The cylinder of a small gripper needs a lid that also distributes air. Its inner face is z = 0; the robot's plate lies at z = 4.7 mm and must not touch it.

It drops into a recess 33 mm long, open at both sides of the 36 mm wide housing, with round ends of 14.2 mm radius about x = ±4.5, blended into the straight ends with 6 mm radii. A gasket seals round an oval opening of 745 mm², at 8 bar. Screws are M3 with heads 5.5 mm wide and 2 mm high, at x = ±10.5, y = ±15.

The piston stops against the lid; its hub is 13 mm in diameter and stands 2.8 mm higher. Opening air arrives at (-14, -11.8) from a 2 mm way. The robot's plate can also feed air through M3 ports at x = ±13.5, y = 10.2: the -x one opens, the +x one must reach a 3 mm closing way at (13.9, 12.2), through the gasket's 2 mm hole at (14, 11.8). Closing air also comes up at (14, -11.8), where the lid must shut it off. Switch cables leave at the middle of the -y side.

Yearly need: 3,000.

Air pushes the lid off with 745 x 0.8 = 596 N, about 150 N a screw. The harder task is to press the gasket evenly between the screws, so the lid stays as solid as its air ways allow. It is milled from 7075-T6 in two holdings and hard-anodised.

At 4.55 mm thick it lies 0.15 mm below the robot's plate. Notches with a 2.1 mm floor sink the screw heads. The outline clears the recess by 0.1 mm and has a cable notch, 11 x 4 mm.

Inside, the hub gets a round pocket, 14 mm wide and 3.1 mm deep, rather than an oval one, which keeps metal between the screws and the lobes. A dish 0.2 mm deep lets opening air spread over the piston when it rests on the lid.

Two grooves, 1.8 mm deep, lead from the -x air positions to the middle. The M3 ports are drilled short and milled flat at 4 mm, so one breaks into a groove and the other into a small pocket over the closing way. Only 0.55 mm is left under them, and a 118° drill taken to full depth would pierce it with its 0.75 mm point.

CAD program (build123d, mm):

```python
"""Cover."""

import math
from collections import namedtuple
from build123d import *

Drilling = namedtuple("Drilling", "d depth thread tapped mouth point", defaults=(0, 0, 0, 140))
SIDES = (1, -1)
COVER_EDGE = 0.2


def corners(x, y):
    return [(x, y), (-x, y), (-x, -y), (x, -y)]


WIDTH = 36
SEAT_Z = 33.9
BASE_Z = 39
RECESS_LENGTH, LOBE_R, LOBE_BLEND = 33, 14.2, 6
BORE_LENGTH = 34
BORE_WIDTH = 25
OVAL_FLAT = BORE_LENGTH - BORE_WIDTH
RISER_X, RISER_Y, RISER_D = 14, 11.8, 2
DIRECT_PORT, DIRECT_PORT_X, DIRECT_PORT_Y = Drilling(2.5, 4, 3, 3.25, 0.1, 180), 13.5, 10.2  # M3, in the cover, depth
GASKET_CLAMPED = 0.4
COVER_Z = SEAT_Z + GASKET_CLAMPED
COVER_PLAY, COVER_SINK = 0.1, 0.15  # under the base, so that the gripper stands on its two lands
COVER_THICKNESS = BASE_Z - COVER_SINK - COVER_Z
COVER_SCREWS, COVER_HOLE_D = corners(10.5, 15), 3.2
NOTCH_WIDTH, NOTCH_FLOOR = 6.2, 2.1
CABLE_NOTCH_WIDTH, CABLE_NOTCH_DEPTH, CABLE_NOTCH_R = 11, 4, 2.2
LENS_D, LENS_X, LENS_DEPTH = 20, 21.2, 0.15
HUB_POCKET = Drilling(14, 3.1, point=180)  # round, so that the cover is solid from the screws to the lobes
DISH_WIDTH, DISH_DEPTH = 16, 0.2  # lets the air onto the piston where it lies on the cover
AIR_WAY_END_X, AIR_WAY_END_Y, AIR_WAY_DEPTH = 3, 4, 1.8
ON_BASE = (Align.CENTER, Align.CENTER, Align.MIN)


def facing(normal, points):
    """Places on a face that looks along normal."""
    return [Plane(point, z_dir=normal).location for point in points]


def drilled(hole):
    """The room of a drilled hole, from its mouth at the origin down."""
    r, top = hole.d / 2, (hole.thread or hole.d) / 2
    points = [(0, 0), (top + hole.mouth, 0)]
    if hole.mouth:
        points.append((top, -hole.mouth))
    if hole.thread:
        points += [(top, -hole.tapped), (r, -hole.tapped)]
    points += [(r, -hole.depth), (0, -hole.depth - r * math.tan(math.radians(90 - hole.point / 2)))]
    return turned(points)


def turned(points):
    """A body of revolution about z, from (radius, z) points."""
    with BuildPart() as body:
        with BuildSketch(Plane.XZ):
            Polygon(*points, align=None)
        revolve(axis=Axis.Z)
    return body.part


def drill(hole, places):
    """Cuts the hole at each place of the part that is being built."""
    room = drilled(hole)
    with Locations(*places):
        add(room, mode=Mode.SUBTRACT)


def oval(width):
    """An outline parallel to the cylinder's."""
    with BuildSketch() as outline:
        SlotCenterToCenter(OVAL_FLAT, width)
    return outline.sketch


def lobed_outline(width, play=0):
    """The cover's recess, with a lobe over each end of the cylinder."""
    with BuildSketch() as outline:
        Rectangle(RECESS_LENGTH - 2 * play, width)
        SlotCenterToCenter(OVAL_FLAT, 2 * (LOBE_R - play))
        fillet(outline.vertices().filter_by(lambda v: 1 < abs(v.Y) < BORE_WIDTH / 2), LOBE_BLEND + play)
    return outline.sketch


def with_cable_notch(plain):
    with BuildSketch() as outline:
        add(plain)
        with Locations((0, -WIDTH / 2)):
            RectangleRounded(CABLE_NOTCH_WIDTH, 2 * CABLE_NOTCH_DEPTH, CABLE_NOTCH_R, mode=Mode.SUBTRACT)
    return outline.sketch


def cover_outline():
    return with_cable_notch(lobed_outline(WIDTH, COVER_PLAY))


def screw_notches():
    with BuildSketch() as notches:
        for x, y in COVER_SCREWS:
            SlotCenterPoint((x, math.copysign(WIDTH / 2, y)), (x, y), NOTCH_WIDTH)
    return notches.sketch


def air_way_ends(side):
    return Vector(-RISER_X, side * RISER_Y), Vector(-AIR_WAY_END_X, side * AIR_WAY_END_Y)


def air_way(side):
    """The groove that leads opening air to the piston, from the 2 mm way (side -1) or from the -x M3 port (side 1)."""
    start, end = air_way_ends(side)
    with BuildSketch() as groove:
        SlotCenterPoint((start + end) / 2, start, RISER_D)
    return groove.sketch


outline, notches, dish, grooves = cover_outline(), screw_notches(), oval(DISH_WIDTH), [air_way(side) for side in SIDES]
with BuildPart() as cover:
    extrude(outline, COVER_THICKNESS)

    # outside: notches for the screw heads, reliefs on the lobes, direct ports
    extrude(Plane.XY.offset(NOTCH_FLOOR) * notches, COVER_THICKNESS, mode=Mode.SUBTRACT)
    chamfer(cover.edges().group_by(Axis.Z)[-1], COVER_EDGE)
    with BuildSketch(Plane.XY.offset(COVER_THICKNESS)):
        with Locations(*[(side * LENS_X, 0) for side in SIDES]):
            Circle(LENS_D / 2)
    extrude(amount=-LENS_DEPTH, mode=Mode.SUBTRACT)
    with Locations(*COVER_SCREWS):
        Hole(COVER_HOLE_D / 2)
    drill(DIRECT_PORT, [(side * DIRECT_PORT_X, DIRECT_PORT_Y, COVER_THICKNESS) for side in SIDES])

    # inside: room for the piston's hub, air ways
    extrude(dish, DISH_DEPTH, mode=Mode.SUBTRACT)
    drill(HUB_POCKET, facing((0, 0, -1), [(0, 0, 0)]))
    for groove in grooves:
        extrude(groove, AIR_WAY_DEPTH, mode=Mode.SUBTRACT)
    with Locations((RISER_X, RISER_Y)):
        Cylinder(RISER_D / 2, AIR_WAY_DEPTH, align=ON_BASE, mode=Mode.SUBTRACT)

result = cover.part
```
